- Closes the top of a spinning spray disc, so that liquid leaves only at its rim, as mist.
- Datum: the disc's axis; z = 0 on top of its vanes.
- Disc: glass-filled nylon, 95 mm across, its upper face at z = -7.8. Twelve radial vanes stand on it between radii of 27 and 38 mm, and the cover rests on them for good.
- Liquid comes down the middle through a fixed neck, 34 mm outside, that ends at z = -2. The cover mustn't touch it.
- Fixed housing above z = 14 mm.
- Turns at up to 12,000 rpm and passes up to 6 L/min of pesticide or fertiliser.
- Yearly need: 800.

At 12,000 rpm balance matters most, so the cover is a plain body of revolution. It is moulded in the disc's own PA6-GF30, so that it can be welded to the vanes by ultrasound, with no screws to upset the balance. A flat underside wouldn't weld soundly, though, since ultrasound needs a ridge to melt. The underside therefore has two pointed ridges, 0.5 mm high and 1 mm wide at the foot, that run right round at radii of 30 and 35 mm and so cross every vane. Where they cross, they melt, and the cover sinks by their height onto the vanes.

A flat ring, 2 mm thick, lies on the vanes. Its 37 mm mouth clears the neck by 1.5 mm all round, and the neck dips below it, so liquid lands inside. A small step fits round the vanes' outer ends with 0.6 mm of play. It guides the cover on, but doesn't centre it well enough: the cover weighs 19 g, and 0.6 mm off centre it pulls with 0.019 x 0.0006 x 1,257² = 18 N at full speed. The welding jig therefore centres cover and disc by their 95 mm rims, within 0.05 mm, which leaves 1.5 N.

From there it slopes down to the disc's full diameter and ends 1.5 mm above the disc's face. The mist leaves through that slit. The rim runs at 60 m/s, which loads the plastic with about 1,360 x 60² = 5 MPa. The shape draws straight out of a two-part mould.

CAD program (FreeCAD, mm):

```python
"""Disc cover, on the disc's axis. The vanes' tops, the brief's z = 0, lie at z = -281 here."""

import FreeCAD as App
import Part
from FreeCAD import Vector
import math

NECK_D = 34
DISC_D = 95
DISC_Z = -291


def turned(line):
    """Revolves an outline about z; a corner is (radius, height), or (radius, height, its round)."""
    points = [Vector(p[0], 0, p[1]) for p in line]
    edges = []
    start = end = None
    for i, corner in enumerate(line):
        p = points[i]
        enter = leave = p
        arc = None
        if len(corner) > 2:
            r = corner[2]
            back = (points[i - 1] - p).normalize()
            ahead = (points[(i + 1) % len(points)] - p).normalize()
            half = back.getAngle(ahead) / 2
            enter = p + back * (r / math.tan(half))
            leave = p + ahead * (r / math.tan(half))
            middle = p + (back + ahead).normalize() * (r / math.sin(half) - r)
            arc = Part.Arc(enter, middle, leave).toShape()
        if end is None:
            start = enter
        else:
            edges.append(Part.LineSegment(end, enter).toShape())
        if arc:
            edges.append(arc)
        end = leave
    edges.append(Part.LineSegment(end, start).toShape())
    return Part.Face(Part.Wire(edges)).revolve(Vector(0, 0, 0), Vector(0, 0, 1), 360)


DISC_T = 2.2
VANE_TOP = -281
VANE_R = (27, 38)
DISC_LIP = DISC_Z + DISC_T + 1.5  # the mist leaves through the slit under it
RIDGE_R, RIDGE_H = (35, 30), 0.5  # pointed ridges, twice as wide as high; ultrasound melts them into the vanes' tops

R, top, lip, mouth = DISC_D / 2, VANE_TOP + 2, DISC_LIP, NECK_D / 2 + 1.5  # the fixed neck dips into the mouth
ridges = [(r + out, VANE_TOP - RIDGE_H + abs(out)) for r in RIDGE_R for out in (RIDGE_H, 0, -RIDGE_H)]
cover = turned([
    (mouth, top),
    (VANE_R[1] + 2, top),
    (R, lip + 1),
    (R, lip),
    (R - 2, lip),
    (VANE_R[1] + 1.6, VANE_TOP - 1, 1),
    (VANE_R[1] + 0.6, VANE_TOP - 1),
    (VANE_R[1] + 0.6, VANE_TOP, 0.6),
    *ridges,
    (mouth, VANE_TOP),
])

result = cover
Part.show(result)
```
